This is the middle shaft of a drill's two-speed gearbox. Heights are from the casing's underside.
- Input: a helical wheel, bore 12 mm, at 64 to 72, with a 4 mm key. It brings 2.1 N m at about 4,700 rpm and pushes down with 55 N.
- Output: two spur gears of module 1 slide together on a parallel shaft 25.5 mm away. The 40-tooth gear, shifted −0.4, works at 30 to 37. The 34-tooth gear, unshifted, works at 56.3 to 63.3.
- In neutral they stand at 38 to 45 and 48.3 to 55.3, and must touch nothing.
- Bearings: a 608 (8 mm bore) at 21 to 28 and an 8 mm needle bearing without an inner ring at 74 to 84.
- The gears are shifted by hand and may clash. Runs in grease.
- 3,000 a year.

Centres of 25.5 mm at module 1 make 51 teeth a pair, so the pinions have 11 and 17. The 11-tooth one is shifted +0.4 to avoid undercutting, which matches its gear's −0.4. Its root is only 9.3 mm across, too small for a bore and key, so both pinions are cut on the shaft.

They stand at 29.5 to 37.5 and 56 to 64. The 18.5 mm between them holds both sliding gears in neutral. That neck is 9 mm, just under the small pinion's root, so the hob runs out freely. The 608 sits close below this pinion. Its tooth load of about 415 N then bends the neck with only 2.8 N m, or 40 MPa.

A 10 mm collar from 28 to 29.5 seats the 608's inner ring against the 55 N. The neck's 9 mm would be too low here: with the usual broken edge of 0.3 mm it would leave a flat of only 8.4 mm, inside the ring's rounded corner. The collar's lower edge is broken by 0.1 mm at most, which leaves 9.8 mm. The hob nicks the collar's rim by about 0.3 mm, which does no harm.

The steel is 16MnCr5, case hardened: hard teeth for clashing and a hard journal for the needles, over a tough core. The seats are ground after hardening.

CAD program (FreeCAD, mm):

```python
"""Cluster shaft."""

import FreeCAD as App
import Part
from FreeCAD import Vector
from math import acos, cos, degrees, pi, radians, sin, tan


class Gear:
    def __init__(self, teeth, module, shift, z0, z1):
        self.teeth, self.module, self.shift, self.z0, self.z1 = teeth, module, shift, z0, z1


def polar(r, angle, z):
    return Vector(r * cos(radians(angle)), r * sin(radians(angle)), z)


def pitch_r(gear):
    return gear.module * gear.teeth / 2


def tip(gear):
    return 2 * (pitch_r(gear) + gear.module * (1 + gear.shift))


def root_r(gear):
    return tip(gear) / 2 - 2.25 * gear.module


BACKLASH = 0.06
LOW_PINION = Gear(11, 1, 0.4, 29.5, 37.5)
HIGH_PINION = Gear(17, 1, 0, 56, 64)
CLUSTER_BOSS_TOP = 28
UPPER_NEEDLES = 74
B608 = (8, 22, 7)
SHOULDER_D, SHOULDER_EDGE = 10, 0.1  # the 608's inner ring needs a flat that reaches past its rounded corner
HK0810 = (8, 12, 10)
JOURNAL_D = 7.995
WHEEL_BORE = 12
GRIP = 0.03
END_PLAY = 0.5
JOURNAL_TOP = UPPER_NEEDLES + HK0810[2] - END_PLAY
CLUSTER_STEPS = CLUSTER_BOSS_TOP - B608[2], [(B608[0] + 0.008, CLUSTER_BOSS_TOP), (SHOULDER_D, LOW_PINION.z0, SHOULDER_EDGE), (tip(LOW_PINION), LOW_PINION.z1), (9, HIGH_PINION.z0),
                    (tip(HIGH_PINION), HIGH_PINION.z1), (WHEEL_BORE + GRIP, UPPER_NEEDLES - END_PLAY), (JOURNAL_D, JOURNAL_TOP)]
WHEEL_KEY = (4, 8, 68.5, 3.5)  # DIN 6885 A: width, length, its middle's height, and its seat's distance from the axis


def stepped(start, steps):
    """The (r, z) outline of a shaft from (diameter, end) steps, its outside corners broken by 0.3 or a step's own third figure."""
    points, radii = [(0, start)], [0, *(d / 2 for d, *_ in steps), 0]
    for k, (_, end, *own) in enumerate(steps):
        before, r, after = radii[k:k + 3]
        edge = own[0] if own else 0.3
        points += [(r - edge, start), (r, start + edge)] if r > before + edge else [(r, start)]
        points += [(r, end - edge), (r - edge, end)] if r > after + edge else [(r, end)]
        start = end
    return points + [(0, start)]


def cut_teeth(body, gear):
    """Involute gaps of 20 degrees, a tooth on +x at the lower face."""
    n, m, angle = gear.teeth, gear.module, radians(20)
    base, root, top = pitch_r(gear) * cos(angle), root_r(gear), tip(gear) / 2 + 0.05

    def half(r):
        a = acos(min(base / r, 1))
        return degrees((pi / 2 - 2 * gear.shift * tan(angle) + BACKLASH / m) / n - tan(angle) + angle + tan(a) - a)

    left, right = [[polar(r, s * half(r), gear.z0) for r in (base, (2 * base + top) / 3, top)] for s in (1, -1)]
    feet = [polar(root, s * half(root), gear.z0) for s in (1, -1)]
    outer = Vector(top + 0.5, 0, gear.z0)
    outline = Part.Wire([
        Part.LineSegment(left[0], feet[0]).toShape(),
        Part.LineSegment(feet[0], feet[1]).toShape(),
        Part.LineSegment(feet[1], right[0]).toShape(),
        Part.Arc(*right).toShape(),
        Part.LineSegment(right[2], outer).toShape(),
        Part.LineSegment(outer, left[2]).toShape(),
        Part.Arc(left[2], left[1], left[0]).toShape(),
    ])
    gap = Part.Face(outline).extrude(Vector(0, 0, gear.z1 - gear.z0))
    for k in range(n):
        body = body.cut(gap.rotated(Vector(0, 0, 0), Vector(0, 0, 1), (k + 0.5) * 360 / n))
    return body


def cut_keyseat(body, key):
    """An upright round-ended slot, from its floor outward."""
    w, length, z, seat = key
    r = (w - GRIP) / 2
    low, high = z - length / 2 + r, z + length / 2 - r
    outline = Part.Wire([
        Part.LineSegment(Vector(seat, r, low), Vector(seat, r, high)).toShape(),
        Part.Arc(Vector(seat, r, high), Vector(seat, 0, high + r), Vector(seat, -r, high)).toShape(),
        Part.LineSegment(Vector(seat, -r, high), Vector(seat, -r, low)).toShape(),
        Part.Arc(Vector(seat, -r, low), Vector(seat, 0, low - r), Vector(seat, r, low)).toShape(),
    ])
    return body.cut(Part.Face(outline).extrude(Vector(5, 0, 0)))


profile = [Vector(r, 0, z) for r, z in stepped(*CLUSTER_STEPS)]
shaft = Part.Face(Part.makePolygon(profile + profile[:1])).revolve(Vector(0, 0, 0), Vector(0, 0, 1), 360)
shaft = cut_teeth(shaft, LOW_PINION)
shaft = cut_teeth(shaft, HIGH_PINION)
shaft = cut_keyseat(shaft, WHEEL_KEY)

result = shaft.removeSplitter()
Part.show(result)
```
